The front half of a small motor's stator needs insulating before it is wound. Take the stack's front face as datum.

The stack is 12 mm long, with a 23 mm bore. Six teeth, 4.6 mm wide, stand at 30, 90, 150 degrees and so on; the backs of their shoes are flat and lie 12.8 mm from the axis. The winding slots between them reach out to a radius of 19.4 mm and open to the bore through mouths 2.6 mm wide. The slots' corners have a radius of 1.1 mm. A similar piece covers the rear half.

A needle winds 90 turns of 0.315 mm enamelled wire on each tooth, passing through the mouths. The coils mustn't touch steel or slip off toward bore or rim. In front of the stack there is free room between radii of 10.5 and 21 mm, 6 mm deep.

The motor runs on 25 V, and its coils reach about 120 °C. The yearly number is 30,000.

One moulding does three jobs: it covers the stack's face, lines the slots and fences in the coils. Glass-filled nylon, PA6-GF30, stays stiff at 120 °C and fills thin walls.

The end plate is 0.9 mm thick. Six liners reach 5.8 mm into the slots, with walls 0.8 mm thick and 0.1 mm of play to the steel. With the rear piece's liners, they leave only 0.4 mm uncovered in the middle of the 12 mm stack. A draft of 0.5 degrees lets them leave the mould and enter the slots.

Guards 4 mm high keep the wire in place. The outer one is a full ring from a radius of 18.9 to 20 mm. The inner ones are six separate walls, 10.4 mm wide and 1.1 mm thick, one at each tooth. Between them lie 5.5 mm for the coil.

The needle's slits are 3.3 mm wide at the plate and taper to 2.6 mm at the liners' tips, so no plastic narrows the steel's mouths.

The part in build123d (millimetres):

```python
"""Front insulator. An end plate on the stack's face, six liners in its slots, and guards that keep the coils in."""

import math
from build123d import *

OUTWARD = (Align.MIN, Align.CENTER)
STACK_D = 45
STACK_BORE = 23
TOOTH_ANGLES = (30, 90, 150, 210, 270, 330)
TOOTH_W, SHOE_BACK, YOKE_R, SLOT_MOUTH = 4.6, 12.8, 19.4, 2.6
LINER_T, LINER_L, LINER_PLAY = 0.9, 5.8, 0.1
GUARD_H, INNER_GUARD, OUTER_GUARD, GUARD_W = 4, (12.3, 13.4), (18.9, 20), 10.4


def chamfered(profile):
    """The profile's corner points, with each chamfer worked out."""
    points = []
    for k, (r, z, *size) in enumerate(profile):
        if not size:
            points.append((r, z))
            continue
        for other in (profile[k - 1], profile[(k + 1) % len(profile)]):
            share = size[0] / math.dist((r, z), other[:2])
            points.append((r + (other[0] - r) * share, z + (other[1] - z) * share))
    return points


def half_section(profile):
    """A turned profile as a sketch in the XZ plane."""
    with BuildSketch(Plane.XZ) as section:
        with BuildLine():
            Polyline(chamfered(profile), close=True)
        make_face()
    return section.sketch


def rounded_box(x0, x1, width, radius, z=0):
    """A rectangle from x0 to x1, even about the X axis, with round corners."""
    with BuildSketch(Plane.XY.offset(z)) as box:
        with Locations((x0, 0)):
            RectangleRounded(x1 - x0, width, radius, align=OUTWARD)
    return box.sketch


def hexagon(across_flats, z=0):
    with BuildSketch(Plane.XY.offset(z)) as outline:
        RegularPolygon(across_flats / 2, 6, major_radius=False)
    return outline.sketch


def ears(angles, inside, outside, width, corner, z=0):
    with BuildSketch(Plane.XY.offset(z)) as outline:
        for angle in angles:
            add(rounded_box(inside, outside, width, corner), rotation=angle)
    return outline.sketch


def slots(lining=0, z=0):
    """The six winding rooms, inside a lining of that thickness."""
    with BuildSketch(Plane.XY.offset(z)) as rooms:
        Circle(YOKE_R - lining)
        add(hexagon(2 * (SHOE_BACK + lining)), mode=Mode.SUBTRACT)
        for angle in TOOTH_ANGLES[:3]:
            Rectangle(STACK_D, TOOTH_W + 2 * lining, rotation=angle, mode=Mode.SUBTRACT)
        fillet(rooms.vertices(), max(1.1 - lining, 0.3))
    return rooms.sketch


def make_needle_ways():
    """The slits by which the winding needle passes the insulator."""
    with BuildPart() as ways:
        with BuildSketch(Plane.XY.offset(LINER_T)):
            with PolarLocations(STACK_BORE / 2 - 1, len(TOOTH_ANGLES)):
                Rectangle(6, SLOT_MOUTH + 0.7, align=OUTWARD)
        extrude(amount=-LINER_T - LINER_L, taper=3)
    return ways.part


(foot, back), (inner, outer) = INNER_GUARD, OUTER_GUARD
with BuildPart() as insulator:
    revolve(half_section([(STACK_BORE / 2 + 0.3, 0), (outer, 0), (outer - 0.1, GUARD_H), (inner + 0.1, GUARD_H),
                          (inner, LINER_T), (STACK_BORE / 2 + 0.35, LINER_T)]), Axis.Z)
    extrude(slots(LINER_PLAY), -LINER_L, taper=0.5)
    extrude(slots(LINER_T, LINER_T), -LINER_T - LINER_L, taper=0.5, mode=Mode.SUBTRACT)
    extrude(ears(TOOTH_ANGLES, foot, back, GUARD_W, 0.4, LINER_T), GUARD_H - LINER_T, taper=1)
    add(make_needle_ways(), mode=Mode.SUBTRACT)

result = insulator.part
```
